The lid over a pellet stove's fuel store is a loose, flush steel plate, 2.5 mm thick, lifted off with two fingers through holes in it. Something must close those holes from below, so that no pellets or dust come up and nothing dropped in reaches the fuel, and still leave room for fingertips to hook under the plate.

Datum: centre of the lid's underside.

- Finger holes: 20 × 20 mm, centred 32 mm left and right.
- Filler opening, which the lid covers: 236 mm wide, 160 mm front to back.
- Fixed guard inside the filler: top face 23.5 mm below the lid's underside.

The part stays on the lid for good and adds to its weight, which presses the lid on its seal. Warm, dusty, dry. Quantity: 3,000 a year, one per lid.

One tray under both holes is simpler than two cups, and gives the hand room between them. It is 104 × 44 mm outside and 15 mm deep.

Inside, the fingertips have 14 mm below the plate. They can hook 9 mm beyond the holes at the ends and 11 mm at the front and back. The tray's bottom stays 8.5 mm above the guard, and it passes the filler easily.

It is 1 mm DC01, laser cut with four edges folded up. The rims stand against the lid's underside for welding, and lid and tray are then powder coated.

The walls stop short of the corners so that each folds without tearing. That leaves slits of about 1.4 mm, too narrow for a 6 mm pellet. Left open, they would let fine dust and a little air through, past the lid's seal: each is about 14 mm high, and together they open nearly 80 mm². So the four slits and the joint between rims and lid are closed from outside with a bead of heat-resistant silicone, pressed well into the slits. It goes on after coating, because powder doesn't stick to silicone, and cures for a day before the lid is packed.

CAD program (CadQuery, mm):

```python
"""Lid pan. Gives the fingers room. The origin is the centre of its bottom; the lid's underside is at z = 15."""

import cadquery as cq

SKIN = 1
PAN, PAN_DEEP = (104, 44), 15


def fold(w, length, deep, t):
    """Sheet t thick, w wide outside, with two edges folded up along Y. Corners are bent to t inside."""
    inside = (
        cq.Workplane("XY", origin=(0, 0, t))
        .box(w - 2 * t, length, deep, centered=(True, True, False))
        .faces("<Z")
        .edges("|Y")
        .fillet(t)
    )
    return (
        cq.Workplane("XY")
        .box(w, length, deep, centered=(True, True, False))
        .faces("<Z")
        .edges("|Y")
        .fillet(2 * t)
        .cut(inside)
    )


def tray(w, h, deep, t):
    """A sheet w x h on z = 0 with its four edges folded up."""
    sides = fold(w, h - 4 * t, deep, t)
    ends = fold(h, w - 4 * t, deep, t).rotate((0, 0, 0), (0, 0, 1), 90)
    return sides.union(ends)


# After coating, silicone closes the corner slits and the joint to the lid.
result = tray(*PAN, PAN_DEEP, SKIN)
```
